Each corner post of a tool rack is closed at the top by one M5 screw, and this piece lies under that screw. 16,000 are needed a year.

Requirements, measured from the screw's axis:
- It lies on the end of a powder-coated steel rail, 20 by 20 mm, with a 5.5 mm hole in its middle.
- A washer of 10 mm diameter and 1 mm thickness lies on top of it, under the screw's head.
- The screw is 35 mm long. The post's thread starts 20 mm below the rail's top face, and at least 10 mm of it must be used.
- The screw's pressure must not crush the rail's coating, or the joint will loosen.
- It must not overhang the rail's end, and people brush past it, so no sharp edges.
- Dry indoor use.

A 10 mm washer straight on powder coat presses on only 55 mm². A flat plate between them spreads the load. Through 3 mm at 45° it reaches a circle of 16 mm, or 177 mm², about a third of the pressure.

The thickness has an upper limit too. The screw keeps 35 − 1 − 3 − 20 = 11 mm in the post's thread, and a plate over 4 mm would take it below the 10 mm asked for.

The outline repeats the rail end's 20 mm square with 1 mm corners, so nothing overhangs. The hole is 5.5 mm, as in the rail. Aluminium 5052 sheet needs no coating indoors. At 16,000 a year the piece is blanked in one stroke, and tumbling takes off the burr.

CAD program (CadQuery, mm):

```python
"""Post cap."""

import cadquery as cq

CLEAR = {3: 3.4, 4: 4.5, 5: 5.5, 6: 6.6, 8: 8.5}
POST = 20  # the side of the post's square
CAP = 3  # the cap's thickness

result = (
    cq.Workplane("XY")
    .rect(POST, POST)
    .extrude(CAP)
    .edges("|Z")
    .fillet(1)
    .faces(">Z")
    .workplane()
    .hole(CLEAR[5])
)
```
